A robot's left shoulder needs a smooth black cover over its roll drive. This is the front half; a rear half meets it at y = 6. Datum: shoulder centre; x outward, y rear, z up.

1. It is screwed to a plate whose front face is at y = -49, with M3 threads at x = 0, z = -50 and -105. It moves with the arm.
2. Inside is the drive, 80 mm in diameter along y. Below it, from z = -42 down, is a second one, 80 mm in diameter about the z axis.
3. The carrying arm, 46 mm high and reaching from y = -23 to 23, comes in from the chest side. As the upper arm swings 140° out and 22° in, it sweeps over the top of the shoulder.
4. The chest wall stands at x = -64 beside the shoulder. It falls back below, to x = -89 at z = -111, and to front and rear.
5. Below, the upper arm's cover starts at z = -132, 104 × 112 mm, and turns.
6. 50 a year; screws reachable from outside.

Fifty doubly curved covers a year don't pay for a mould, so this one is sintered in PA12, then filled and painted black. The wall is 2.5 mm.

The shell is closed above and open below, where it ends at z = -131 in the outline of the upper arm's cover, 1 mm above it. At its widest it is 120 mm, which leaves 4 mm to the chest with the arm hanging. Swung in, it meets the chest well before the 22° asked: from about 10° on when the arm is also raised forward, as 55 mm below the centre its side stands 55 mm out, and 55 × cos 10° + 55 × sin 10° = 64 mm. The drives inside leave no room to draw it in far enough for 22°: 75 mm below the centre the bare drive alone would reach 40 × cos 22° + 75 × sin 22° = 65 mm. So the 22° isn't met, and no shape of this cover cures that. The lead engineer has to choose: either 8° inward is enough, which leaves 2 mm, or the shoulder moves 20 mm further from the chest, as at 22° and with the arm half raised forward this cover would reach 52 × cos 22° + 115 × sin 22° = 91 mm, where the chest stands at 74 mm. Until that is settled, I ask the controller's designer to stop the arm at 8° inward. The slot is cut for 22° and suits both.

The carrying arm settles the opening. Seen from the cover it swings from 202° to 40°, and near the skin its half height takes up to about 25° more. So I cut a slot from 13° over the top to 232°, as far forward as y = -25, 2 mm clear.

Two 10 mm posts grow from the plate's face to the skin. Each has a 3.8 mm hole through a 2.5 mm foot and a 6.6 mm well, so that the screw heads sit deep and short screws do. The front carries a panel raised by 1.2 mm.

The part in build123d (millimetres):

```python
"""Shoulder cover front left."""

import functools
import math
from types import SimpleNamespace as Sizes
from build123d import *

def polar(radius, angle):
    return radius * math.cos(math.radians(angle)), radius * math.sin(math.radians(angle))


def both(spots):
    """A half outline or pattern, followed by its mirror image."""
    return [*spots, *((-p[0], *p[1:]) for p in reversed(spots) if p[0])]


WALL = 2.5
FACET_R = 26
PANEL_RISE = 1.2
SHOULDER_ROWS = [(-131, 52, -56, 56, 2.8), (-95, 52, -57, 57, 2.9), (-45, 56, -62, 62, 3.2), (0, 60, -65, 65, 3.5), (24, 55, -64, 64, 3.5), (42, 43, -59, 59, 3.5),
                 (54, 26, -52, 52, 3.5), (59, 10, -42, 42, 3.5)]
CLEARANCE = {2: 2.4, 2.5: 2.9, 3: 3.4, 4: 4.5, 5: 5.5, 8: 9}
COUNTERBORE = {2: 4.4, 2.5: 5, 3: 6.2, 4: 7.6, 5: 9.2}
PRINT_ROOM = 0.2  # on each side, in sintered nylon
GLAND = Sizes(thread=8, long=5, flats=11, high=10)
WEB_OUT = 49
COVER_SCREWS = {-1: [(0, -50), (0, -105)], 1: both([(8, -113)])}  # front and rear shoulder cover
SHOULDER_PANEL = [(0, 0, 47), (-30, -120, 6), (30, -120, 6)]  # x, z, radius
X, Y, Z = Vector(1, 0, 0), Vector(0, 1, 0), Vector(0, 0, 1)
ORIGIN = [(0, 0, 0)]
SIDES = (1, -1)
FAR = 600
STANDING = (Align.CENTER, Align.CENTER, Align.MIN)
CUT, KEEP = Mode.SUBTRACT, Mode.INTERSECT


def on(axis, level, spots, centre=(0, 0)):
    """Points of a pattern, on the plane square to an axis."""
    flat = [(u + centre[0], v + centre[1]) for u, v in spots]
    return [Vector({"x": (level, u, v), "y": (u, level, v), "z": (u, v, level)}[axis]) for u, v in flat]


def facing(at, way):
    return Plane(origin=at, z_dir=way).location


def wire_of(corners):
    """Corners, each a point or the three points of an arc, joined by straight lines."""
    edges = []
    for corner, following in zip(corners, corners[1:] + corners[:1]):
        if len(corner) == 3:
            edges.append(Edge.make_three_point_arc(*corner))
        if (following[0] - corner[-1]).length > 1e-6:
            edges.append(Edge.make_line(corner[-1], following[0]))
    return Wire(edges)


def outline(points):
    """A polygon of (u, v) or (u, v, corner radius)."""
    spots, corners = [Vector(p[0], p[1]) for p in points], []
    for k, (point, spot) in enumerate(zip(points, spots)):
        if len(point) == 2 or not point[2]:
            corners.append([spot])
            continue
        back, ahead = (spots[k - 1] - spot).normalized(), (spots[(k + 1) % len(spots)] - spot).normalized()
        half, radius = math.acos(back.dot(ahead)) / 2, point[2]
        run = radius / math.tan(half)
        corners.append([spot + back * run, spot + (back + ahead).normalized() * (radius / math.sin(half) - radius), spot + ahead * run])
    return wire_of(corners)


def belt(circles):
    """The outline that runs anticlockwise round circles (u, v, radius); a negative radius is a hollow."""
    normals, corners = [], []
    for a, b in zip(circles, circles[1:] + circles[:1]):
        angle = math.atan2(b[1] - a[1], b[0] - a[0]) - math.acos((a[2] - b[2]) / math.dist(a[:2], b[:2]))
        normals.append(math.degrees(angle))
    for k, (u, v, radius) in enumerate(circles):
        sweep = (normals[k] - normals[k - 1]) % 360 - (360 if radius < 0 else 0)
        corners.append([Vector(u, v) + Vector(*polar(radius, normals[k - 1] + sweep * f)) for f in ((0, 0.5, 1) if radius else (0,))])
    return wire_of(corners)


def oblong(u0, u1, v0, v1, radius=0):
    return outline([(u0, v0, radius), (u1, v0, radius), (u1, v1, radius), (u0, v1, radius)])


def slab(axis, wire, start, end, mode=Mode.ADD):
    """Sketches an outline square to an axis and extrudes it from one level to another."""
    low, high = sorted((start, end))
    plane, way = {"x": (Plane.YZ.offset(low), X), "y": (Plane.XZ.offset(-low), Y), "z": (Plane.XY.offset(low), Z)}[axis]
    with BuildSketch(plane) as sketch:
        add(Face(wire))
    extrude(sketch.sketch, amount=high - low, dir=way, mode=mode)


def bosses(spots, way, d, length, mode=Mode.ADD):
    with Locations(*[facing(spot, way) for spot in spots]):
        Cylinder(d / 2, length, align=STANDING, mode=mode)


def holes(spots, way, d, depth):
    bosses(spots, way, d, depth, CUT)


def oval(half, front, back, fullness):
    """A superellipse in two splines that meet at its widest line."""
    middle, deep, edges = (front + back) / 2, (back - front) / 2, []
    for side in SIDES:
        rays = [polar(side, 15 * k) for k in range(13)]
        reach = [(abs(u) ** fullness + abs(v) ** fullness) ** (-1 / fullness) for u, v in rays]
        points = [Vector(half * u * r, middle + deep * v * r) for (u, v), r in zip(rays, reach)]
        ways = [Vector(0, way * side * deep * math.pi / 12) for way in SIDES]
        edges.append(Edge.make_spline(points, ways, parameters=list(range(13)), scale=False))
    return Wire(edges)


def faceted(half, front, back, face, side_front, side_back):
    return outline(both([(face, front, FACET_R), (half, side_front, FACET_R), (half, side_back, FACET_R), (face, back, FACET_R)]))


def even(rows, count):
    """Rows at even steps, on curves that pass through the given ones and never overshoot them."""
    steps = [math.hypot(b[0] - a[0], max(abs(v - u) for u, v in zip(a[1:4], b[1:4]))) for a, b in zip(rows, rows[1:])]
    rates = [[(v - u) / h for u, v in zip(a, b)] for a, b, h in zip(rows, rows[1:], steps)]
    slopes = [rates[0], *([2 * p * q / (p + q) if p * q > 0 else 0 for p, q in zip(a, b)] for a, b in zip(rates, rates[1:])), rates[-1]]
    out = []
    for i in range(count):
        s, k = i * sum(steps) / (count - 1), 0
        while k < len(steps) - 1 and s > steps[k]:
            s, k = s - steps[k], k + 1
        t, h = s / steps[k], steps[k]
        out.append([(1 + 2 * t) * (1 - t) ** 2 * a + t * (1 - t) ** 2 * h * p + t * t * (3 - 2 * t) * b + t * t * (t - 1) * h * q
                    for a, b, p, q in zip(rows[k], rows[k + 1], slopes[k], slopes[k + 1])])
    return out


def inset(rows, wall, shut):
    """The rows of the room inside a skin; it runs out through the ends that aren't shut."""
    out = []
    for k, row in enumerate(rows):
        a, b = rows[max(k - 1, 0)], rows[min(k + 1, len(rows) - 1)]
        leans = [math.atan2(way * (b[i] - a[i]), b[0] - a[0]) for i, way in ((1, 1), (2, -1), (3, 1))]
        lift = wall * math.sin(sum(leans) / 3)
        half, front, back = (wall / math.cos(lean) - lift * math.tan(lean) for lean in leans)
        rest = row[4:] if len(row) == 5 else (row[4] - 0.4 * half, row[5] + 0.4 * front, row[6] - 0.4 * back)
        out.append([row[0] + lift, row[1] - half, row[2] + front, row[3] - back, *rest])
    for end, way in ((0, 1), (-1, -1)):
        out[end][0] = rows[end][0] + way * (wall if shut[end] else -0.5)
    return out


def skin(rows, wall=0, shut=(False, False), at=Plane.XY):
    """A smooth solid lofted through rows; with a wall, the room inside it."""
    rows = even(inset(rows, wall, shut) if wall else rows, 2 * len(rows) + 2)
    shape = oval if len(rows[0]) == 5 else faceted
    return Solid.make_loft([at.location * Pos(0, 0, row[0]) * shape(*row[1:]) for row in rows])


def posts_within(room, spots, way, d):
    """Posts that grow from a frame's face until they end in a shell's wall."""
    with BuildPart() as posts:
        bosses(spots, way, d, FAR / 3)
        add(room, mode=KEEP)
    return posts.part


def panel(shape, axis, wire, start, end):
    """A raised panel that follows a skin; shape gives the skin at a depth."""
    with BuildPart() as part:
        slab(axis, wire, start, end)
        add(shape(-PANEL_RISE), mode=KEEP)
        add(shape(WALL / 2), mode=CUT)
    return part.part


def shell_screw_holes(spots, way):
    """Through the foot of each post, with a well for the head from outside."""
    holes(spots, way, CLEARANCE[3] + 2 * PRINT_ROOM, WALL)
    holes([Vector(spot) + way * WALL for spot in spots], way, COUNTERBORE[3] + 2 * PRINT_ROOM, FAR / 3)


@functools.cache
def shoulder_shell():
    with BuildPart() as part:
        add(skin(SHOULDER_ROWS))
        add(skin(SHOULDER_ROWS, WALL, (False, True)), mode=CUT)
        slab("y", outline([(0, 0), polar(200, 13), (200, 200), (-200, 200), polar(200, 232)]), -25, 25, CUT)  # the carrying arm swings in this slot
    return part.part


@functools.cache
def make_shoulder_cover(side):
    feet = on("y", side * WEB_OUT, COVER_SCREWS[side])
    with BuildPart() as part:
        add(shoulder_shell())
        slab("y", oblong(-FAR, FAR, -FAR, FAR), 6 + side * 0.1, side * FAR, KEEP)
        add(panel(functools.partial(skin, SHOULDER_ROWS), "y", belt(SHOULDER_PANEL), 0, side * FAR))
        add(posts_within(skin(SHOULDER_ROWS, WALL / 2), feet, side * Y, 10))
        shell_screw_holes(feet, side * Y)
        if side > 0:
            holes(ORIGIN, Y, GLAND.flats + 5, FAR)  # the arm's cable comes in on the roll axis
    return part.part


result = make_shoulder_cover(-1)
```
